- Fills a tailgate latch between two steel plates, z = 0 and z = 15.3. Datum: x from the centreline, y up from the lower edge.
- Stud collars: 11 mm at (-10, 20), 10 mm at (13.3, 38), 8.5 mm at (-13.3, 38) and (-13.3, 7.5). The last two end at z = 7, and 6 mm shanks go on from there.
- Claw and pawl turn on the first two, above z = 10. The claw's hook sweeps a radius of 24.9 mm, from the upper left across the pin's path to x = 11.
- Below them lie torsion springs, 11.9 and 10.1 mm outside. Their fixed legs press outward at (-17.5, 13) and (17.95, 26). Their moving legs, near (-10.5, 11.5) and (12.9, 14.1), need a rest while claw and pawl are still missing.
- A 6 mm pin comes down x = 0 to y = 18.1. A steel slot guides it, 6.4 mm wide at y = 21.3, flaring 9° a side; the housing must not take the slam. A rubber bumper below needs a seat.
- A release tab enters from behind, x -1 to 18, y 4 to 9.
- A cover closes the front. Its skirt sits on the housing at z = 15.3, and at z = 9.8 left of x = -14.
- Cover screw: ST2.9 at (-6, 5).
- Wet, -40 to +80 °C; 30,000 a year.

One moulding in PA6-GF30 can hold springs, bumper and screw, and carries none of the latch's main load. It opens to the front and back only, with draft, so the mould needs no slides.

The upper left block stops at z = 9.8, which lets the hook sweep over it, and is cored from behind to keep its walls even. The floor is 1.5 mm thick. The two pivot collars locate the housing with 0.1 mm round them; the other two get 0.3 mm.

Except at its very top, the throat stands 0.6 mm back from the steel slot's flanks, so the pin runs on steel. It ends in a dovetail, 9 mm wide at the base and 6.6 mm at the waist, that grips the bumper. The side walls take the springs' fixed legs. The end of a rail and a spur hold the moving legs until claw and pawl are in.

The screw cuts its thread in a 6 mm boss with a 2.4 mm pilot. Water leaves through a 4 x 3 mm drain in the lower wall.

CAD program (CadQuery, mm):

```python
"""Housing."""

import cadquery as cq
from math import cos, radians, sin, tan

WASHER_T = 1.6
FLOOR = 1.5
DECK = 9.8
WALL_TOP = 15.3
LOCK_T = 5
LEVER_T = 2.5
END_FLOAT = 0.3
SHOULDER = WALL_TOP - LOCK_T - END_FLOAT
CLAW_AT, SCREW_AT = cq.Vector(-10, 20), cq.Vector(-6, 5)
PAWL_AT, LEVER_AT = cq.Vector(13.3, 38), cq.Vector(7.5, 27)
STOP_AT, TIE_AT = cq.Vector(-13.3, 38), cq.Vector(-13.3, 7.5)  # the upper tie stops the claw when it opens, the lower one when it shuts
BORE = 6
PLAY = 0.15
TIE_D = 6
JOURNAL = BORE - PLAY, WALL_TOP
LOW_HEAD = WASHER_T - 0.3  # height of the low rivet heads behind the rear plate
CLAW_STUD = dict(rear_head=(11, 2.2), rear=8, shank=[(11, FLOOR), (9, SHOULDER), JOURNAL], front=4.5, front_head=(5.8, 2.9))
PAWL_STUD = dict(rear_head=(10, LOW_HEAD), rear=7.5, shank=[(10, FLOOR), (7.5, SHOULDER), JOURNAL], front=4.5, front_head=(6.5, 1.6))
TIE_STUD = dict(rear_head=(9, LOW_HEAD), rear=6.5, shank=[(8.5, 7), (TIE_D, WALL_TOP)], front=4.5, front_head=(6.5, 1.6))
STUDS = (CLAW_AT, CLAW_STUD), (PAWL_AT, PAWL_STUD), (STOP_AT, TIE_STUD), (TIE_AT, TIE_STUD)
PULL = 20
LEVER_REST = -8
TAB_REACH = 22.2
TAB_W = 11
TAB_ROOM = 1.5  # the window reaches so far past the tab's face, which leaves its swinging corners 0.5; the housing's is cut 0.3 larger all round
BODY_W, BODY_H, WALL, RIB, FLOOR_R, DRAFT = 40.6, 45.7, 1.6, 1.4, 0.4, 1
LEAN = 0.5  # each side of the body is so much narrower at the closed end
THROAT_TOP, NOTCH_Y = 6.8, 42.7  # a half width, and a height
DOVETAIL = 4.5
DOVETAIL_Y = 12.5
NECK_X = 3.3
NECK_Y = 16.5
BUMPER_TOP = 20.3
BLOCK_Y, STEP_X, PAWL_WELL = 27.5, -14, 5.3
RAIL_END, SPUR_END, SPUR_TOP = -8.6, (10.5, 18), 8.5  # the wound springs rest on these ends until claw and pawl are in
SWEEP_R, SWEEP_ANGLE, SWEEP_ENDS = 25.5, 47, (11, 110)  # the right block stands clear of the hook
BOSS_D, PILOT, DRAIN, DRAIN_X = 6, 2.4, (4, 3), 6
SLOT_ROOT, SLOT_R, SLOT_SLOPE = 18.1, 3.2, 9  # the front plate's slot, which steers, centres and stops the striker
SLOT_RELIEF = 0.6


def turned(x, y, angle):
    a = radians(angle)
    return cq.Vector(x * cos(a) - y * sin(a), x * sin(a) + y * cos(a))


def polar(r, angle):
    return turned(r, 0, angle)


def arc_corner(r, start, end):
    """The corner that rounds to an arc about the origin."""
    return polar(r / cos(radians(end - start) / 2), (start + end) / 2)


def outline(*corners):
    """A closed profile through corners (point, radius)."""
    points = [cq.Vector(point) for point, _ in corners]
    path = cq.Workplane("XY")
    for i, (_, r) in enumerate(corners):
        corner = points[i]
        back = (points[i - 1] - corner).normalized()
        ahead = (points[(i + 1) % len(points)] - corner).normalized()
        half = back.getAngle(ahead) / 2
        start = corner + back * (r / tan(half))
        middle = corner + (back + ahead).normalized() * (r / sin(half) - r)
        end = corner + ahead * (r / tan(half))
        path = path.lineTo(start.x, start.y) if i else path.moveTo(start.x, start.y)
        path = path.threePointArc((middle.x, middle.y), (end.x, end.y))
    return path.close()


def both_sides(*corners):
    """Corners (x, y, radius) on the right, and back along their mirror image."""
    return [((x, y), r) for x, y, r in corners] + [((-x, y), r) for x, y, r in reversed(corners)]


def pocket(profile, z, depth, draft):
    """A cutter that goes down from z and narrows by the draft."""
    mouth = profile.val()
    bottom = mouth.offset2D(-depth * tan(radians(draft)), "intersection")[0]
    wires = [mouth.translate(cq.Vector(0, 0, z)), bottom.translate(cq.Vector(0, 0, z - depth))]
    return cq.Workplane(obj=cq.Solid.makeLoft(wires))


def slot_edge(y, relief=0):
    """A point on the right flank of the striker's slot."""
    return (SLOT_R + relief) / cos(radians(SLOT_SLOPE)) + (y - SLOT_ROOT - SLOT_R) * tan(radians(SLOT_SLOPE)), y


def tab_window(depth):
    """The way of the lever's tab, from its outer face inward. In the steel plate behind the housing, its ends stop the lever."""
    half, near, far, pulled = TAB_W / 2, depth + 0.8 - TAB_REACH, -TAB_REACH - TAB_ROOM, LEVER_REST + PULL
    corners = turned(-half, near, LEVER_REST), turned(-half, far, LEVER_REST), cq.Vector(0, far), turned(half, far, pulled), turned(half, near, pulled)
    return outline(*[(LEVER_AT + p, r) for p, r in zip(corners, (1, 1, 20, 1, 1))])


def block_core():
    """The hollow in the housing's left block, open to the back."""
    outer, low, top = WALL + 0.2 - BODY_W / 2, BLOCK_Y + WALL, BODY_H - WALL
    return (
        outline(((outer, low), 1), ((-slot_edge(low, SLOT_RELIEF + WALL)[0], low), 1), ((-slot_edge(top, SLOT_RELIEF + RIB)[0], top), 1), ((outer, top), 1))
        .extrude(DECK - WALL, taper=DRAFT)
        .faces(">Z").edges().fillet(0.5)
    )


top, low = BODY_H, WALL
left, right = PAWL_AT.x - PAWL_WELL, PAWL_AT.x + PAWL_WELL
housing = outline(*both_sides((BODY_W / 2 - LEAN, 0, 3), (BODY_W / 2, top, 1))).extrude(WALL_TOP, taper=DRAFT)

# the deck that the hook sweeps over, and the seat of the cover's deep skirt
sweep_out = [(CLAW_AT + arc_corner(SWEEP_R, SWEEP_ANGLE, end)).toTuple()[:2] for end in SWEEP_ENDS]
deck = cq.Workplane("XY").polyline(
    [(-BODY_W, -5), (STEP_X + 0.3, -5), (STEP_X + 0.3, low + 1), (PAWL_AT.x, low + 1), *sweep_out, (-BODY_W, top + 5)]
).close()
housing = housing.cut(pocket(deck, WALL_TOP, WALL_TOP - DECK, DRAFT))

# the room for springs, pawl and tab
room = outline(
    ((LEAN - right, low), 1.5), ((right - LEAN / 2, low), 1.5), ((right, DOVETAIL_Y), 20),
    ((right, PAWL_AT.y + PAWL_WELL), 5), ((left, PAWL_AT.y + PAWL_WELL), 5), ((left, PAWL_AT.y), 2),  # round the pawl stud
    (slot_edge(NECK_Y + 2, SLOT_RELIEF + RIB), 5), *both_sides((DOVETAIL + WALL, DOVETAIL_Y - RIB, 1)),  # round the throat
    ((-NECK_X - RIB, NECK_Y), 0.6), ((0, NECK_Y), 0.6), ((0, BLOCK_Y), 0.6), ((LEAN / 2 - right, BLOCK_Y), 1.5),  # round the claw spring
)
housing = housing.cut(pocket(room, WALL_TOP, WALL_TOP - FLOOR, DRAFT / 2))
housing = housing.edges().filter(lambda e: abs(e.Center().z - FLOOR) < 0.01).fillet(FLOOR_R)

# the throat stands back from the steel slot, and ends in the bumper's dovetail
throat = outline(*both_sides((DOVETAIL, DOVETAIL_Y, 0.8), (NECK_X, NECK_Y, 2), (*slot_edge(BUMPER_TOP, SLOT_RELIEF), 5), (THROAT_TOP, PAWL_AT.y + 2, 5), (THROAT_TOP, top + 5, 1)))
housing = housing.cut(pocket(throat, WALL_TOP, WALL_TOP - FLOOR, DRAFT / 2))
notch = outline(*both_sides((THROAT_TOP - 0.8, NOTCH_Y, 0.5), (THROAT_TOP - 0.8, NOTCH_Y + 8, 0.5)))
housing = housing.cut(pocket(notch, FLOOR, FLOOR, DRAFT))

# a rail lies behind claw and pawl over all their way; its end and a spur hold the wound springs
for start, end, y, level in (RAIL_END, right + 0.5, DOVETAIL_Y - RIB, DECK), (NECK_X + 1, *SPUR_END, SPUR_TOP):
    rail = outline(((start, y), 0.5), ((end, y), 0.5), ((end, y + RIB), 0.5), ((start, y + RIB), 0.5))
    housing = housing.union(rail.extrude(level - FLOOR, taper=DRAFT / 2).translate((0, 0, FLOOR)))
housing = housing.cut(block_core())

# the screw boss
boss = (
    cq.Workplane("XY", origin=(SCREW_AT.x, SCREW_AT.y, FLOOR))
    .moveTo(-BOSS_D / 2, low - 0.8 - SCREW_AT.y)
    .lineTo(BOSS_D / 2, low - 0.8 - SCREW_AT.y)
    .lineTo(BOSS_D / 2, 0)
    .threePointArc((0, BOSS_D / 2), (-BOSS_D / 2, 0))
    .close()
    .extrude(WALL_TOP - FLOOR, taper=DRAFT / 2)
)
housing = housing.union(boss)

# water leaves by a drain, below the sill of the tab's window
drain = cq.Workplane("XY").center(DRAIN_X, 0).rect(DRAIN[0], 3 * low)
housing = housing.cut(pocket(drain, WALL_TOP, DRAIN[1], DRAFT))

# the window and the stud holes; the two pivots place the housing
housing = housing.cut(tab_window(LEVER_T).offset2D(0.3).extrude(FLOOR + FLOOR_R))
for at, stud in STUDS:
    radius = stud["shank"][0][0] / 2 + (0.3 if stud is TIE_STUD else 0.1)
    housing = housing.cut(cq.Workplane("XY").center(at.x, at.y).circle(radius).extrude(FLOOR + FLOOR_R))
housing = housing.cut(cq.Workplane("XY", origin=(STOP_AT.x, STOP_AT.y, DECK)).circle(TIE_D / 2 + 0.3).extrude(-WALL))
pilot = cq.Solid.makeCone(PILOT / 2 - WALL_TOP * tan(radians(DRAFT / 2)), PILOT / 2, WALL_TOP, pnt=SCREW_AT)
housing = housing.cut(cq.Workplane(obj=pilot))

result = housing
```
